An ion source needs a vessel for its plasma, open toward the grids. An RF coil round it, fed with 2 kW at 2 MHz, drives the discharge through its wall. Distances count back from the mouth.

- The mouth closes on a flat metal ring of 236 mm bore. The beam beyond is 220 mm wide.
- Six springs push it forward at 22 mm, on a radius of 131 mm, with 80 N in all.
- It enters from the front through a ring of 282 mm bore, lying at 15.8 to 23.8 mm. A tongue of 4 mm radius, centred on radius 141 mm, must stop it turning.
- A stop of 260 mm bore at 15.8 mm catches it after 1.2 mm of travel.
- The coil's supports reach in to a radius of 127 mm.
- Gas comes through an 8 mm ceramic tip on the axis. Its 14 mm body ends at 128.8 mm.
- Vacuum inside and out; 450 °C; argon, oxygen or nitrogen plasma.
- 40 a year.

The wall must pass the RF field, and metal would shield the plasma from it. Quartz also stands 450 °C and oxygen, and grows only 250 × 0.55×10⁻⁶ × 430 = 0.06 mm across. The cup is worked on a glass lathe, annealed, and ground at the mouth.

- **Wall:** 5 mm. With vacuum on both sides it carries 80 N of spring force and no air pressure.
- **Diameter:** 250 mm outside leaves 2 mm to the coil's supports. The 240 mm inside clears the beam by 10 mm all round.
- **Length:** 124 mm keeps the floor 4.8 mm from the gas tube's body.
- **Corner:** rounded to 15 mm outside and 10 mm inside, so the wall stays even there and meets the floor without a sharp corner to crack from.
- **Rim:** 280 mm across and 5 mm thick, it gives the springs a face and leaves 1.2 mm to the stop. A groove of 5 mm radius takes the tongue.
- **Gas hole:** 9 mm, or 0.5 mm round the tip. A countersink outside leads it on.

The part in build123d (millimetres):

```python
"""Discharge chamber. Here z counts forward from the outside of the floor; the mouth lies at z = 124."""

from build123d import *

CUP_D, CUP_T, CUP_L, CUP_CORNER, CUP_HOLE_D, CUP_SINK_D = 250, 5, 124, 15, 9, 12
CUP_RIM_D, CUP_RIM_T, CUP_RIM_AT = 280, 5, 102
GROOVE_R = 5
FLIP = Rot(X=180)


def ring(outside, bore, height):
    with BuildPart() as blank:
        with BuildSketch():
            Circle(outside / 2)
            Circle(bore / 2, mode=Mode.SUBTRACT)
        extrude(amount=height)
    return blank.part


def rod(diameter, height):
    with BuildPart() as blank:
        with BuildSketch():
            Circle(diameter / 2)
        extrude(amount=height)
    return blank.part


with BuildPart() as cup:
    add(rod(CUP_D, CUP_L))
    fillet(cup.edges().sort_by(Axis.Z)[0], CUP_CORNER)
    offset(amount=-CUP_T, openings=cup.faces().sort_by(Axis.Z)[-1])
    with Locations((0, 0, CUP_RIM_AT)):
        add(ring(CUP_RIM_D, CUP_D - CUP_T, CUP_RIM_T))
    with Locations((CUP_RIM_D / 2, 0)):
        Hole(GROOVE_R)
    with Locations(FLIP):
        CounterSinkHole(CUP_HOLE_D / 2, CUP_SINK_D / 2, counter_sink_angle=90)

result = cup.part
```
